A 1,210 mm high control wall stands on this part along the rear edge of a 2,600 mm deck, flush with the 30 mm thick planks, and a 200 N pull at the wall's top puts 242 N m on it; 20 are needed a year. The wall's posts are 30 mm deep, end flush with the rear edge and take M8 screws from below, 15 mm from that edge, at 355, 418, 448, 878, 908, 1,728, 1,758, 2,188 and 2,218 mm from the far end. Four bearers 60 mm wide cross beneath with their middles at 280, 960, 1,600 and 2,280 mm, with nuts for M5 screws 15 mm to either side of each middle, 15 and 45 mm from the rear edge, good for 4 kN each, and the finished wall must come off from above.

The wall covers only the rear half of whatever it stands on, so a 60 mm wide sill leaves a free strip in front for screws from above. Stock 60 x 30 profile in 6063-T6, laid flat, is as thick as the planks and has slots 15 and 45 mm from the rear edge.

Nine 8.5 mm holes in the rear row let the posts' M8 screws up.

Eleven M5 screws go down into the bearers: eight in the front slot, two at each bearer, and three in the rear slot beyond the wall's ends. The slot's lips are opened to 9 mm there, so cap heads pass and seat on the slot's floor, with their tops 4 mm below the surface.

Pulled forward, the sill tips about its front edge. The rear nuts are three times as far from it as the front ones and take three times the load, so when they reach their limit the screws hold 4 kN x (3 x 45 + 8 x 15 / 3) mm = 700 N m against 242. The front row alone would give 480.

CAD program (CadQuery, mm):

```python
"""Sill. The origin is the middle of its section at the deck's far end: z runs along the sill, x to the front and y up. The rear edge is at x = -30."""

import math
import cadquery as cq

SIDES = (-1, 1)
# T-slot profile, slot 8
CELL, SLOT, LIP, CAVITY, DEPTH, WEB, BORE, CORNER = 30, 8.2, 2.2, 16.5, 9, 2.4, 6.8, 2
CLEAR = {3: 3.4, 4: 4.5, 5: 5.5, 6: 6.6, 8: 8.5}
COUNTERBORE = {5: 9, 6: 10.5, 8: 13.5}
DECK_X0, DECK_Y1, DECK_L = -633, 1680, 2600
SILL_X = DECK_X0 - CELL
BEARER_YS = (-600, 80, 720, 1400)
SILL_SLOT_XS = [SILL_X + s * CELL / 2 for s in SIDES]
SILL_SCREWS = [(x, y + s * CELL / 2) for x, ys, sides in ((SILL_SLOT_XS[1], BEARER_YS, SIDES), (SILL_SLOT_XS[0], BEARER_YS[:1], [-1]), (SILL_SLOT_XS[0], BEARER_YS[-1:], SIDES)) for y in ys for s in sides]
WALL_Y0 = -553
MEMBER = 2 * CELL
SIDE_BAY = 400
MID_BAY = 790
WALL_L = 2 * SIDE_BAY + MID_BAY + 4 * MEMBER
WALL_MID = WALL_Y0 + WALL_L / 2
END_POST_YS = [WALL_MID + s * (WALL_L - MEMBER) / 2 for s in SIDES]
MID_POST_YS = [WALL_MID + s * (MID_BAY + MEMBER) / 2 for s in SIDES]
CORES = (-CELL / 2, CELL / 2)
HEADER_Y0 = MID_POST_YS[1] + MEMBER / 2
HEADER_L = 493
HEADER_POST_Y = HEADER_Y0 + HEADER_L + CELL / 2


def mirrored(half):
    """A closed outline from its right half."""
    return [*half, *[(-u, v) for u, v in reversed(half) if u]]


def slotted(length):
    """A T-slot profile of two cells."""
    half, web = CELL / 2, WEB / math.sqrt(2)
    core = half - DEPTH
    slot = (
        cq.Workplane("XY")
        .polyline(mirrored([(core - web, core), (CAVITY / 2, CAVITY / 2 + web), (CAVITY / 2, half - LIP), (SLOT / 2, half - LIP), (SLOT / 2, half)]))
        .close()
        .extrude(length)
    )
    quarter = [(DEPTH, core - web), (half - CAVITY / 2 - web, CAVITY / 2), (half - CAVITY / 2 - web, half - LIP)]
    void = (
        cq.Workplane("XY")
        .polyline(mirrored([*[(u, -v) for u, v in reversed(quarter)], *quarter]))
        .close()
        .extrude(length)
    )
    profile = (
        cq.Workplane("XY")
        .rect(2 * CELL, CELL)
        .extrude(length)
        .edges("|Z")
        .fillet(CORNER)
        .cut(cq.Workplane("XY").pushPoints([(x, 0) for x in CORES]).circle(BORE / 2).extrude(length))
        .cut(void)
    )
    for side in SIDES:
        for angle in (0, 180, -90 * side):
            profile = profile.cut(slot.rotate((0, 0, 0), (0, 0, 1), angle).translate((side * half, 0, 0)))
    return profile


POST_SCREW_YS = [y + c for y in END_POST_YS for c in CORES] + [HEADER_POST_Y]
TOWER_SCREW_YS = [y + c for y in MID_POST_YS for c in CORES]

top = cq.Workplane("ZX", origin=(0, CELL / 2, 0))

sill = (
    slotted(DECK_L)
    .copyWorkplane(top)
    .pushPoints([(DECK_Y1 - y, CORES[0]) for y in POST_SCREW_YS + TOWER_SCREW_YS])
    .hole(CLEAR[8])
    .copyWorkplane(top)
    .pushPoints([(DECK_Y1 - y, x - SILL_X) for x, y in SILL_SCREWS])
    .cboreHole(CLEAR[5], COUNTERBORE[5], LIP)  # heads pass the lips, and seat on the slot's floor
)

result = sill
```
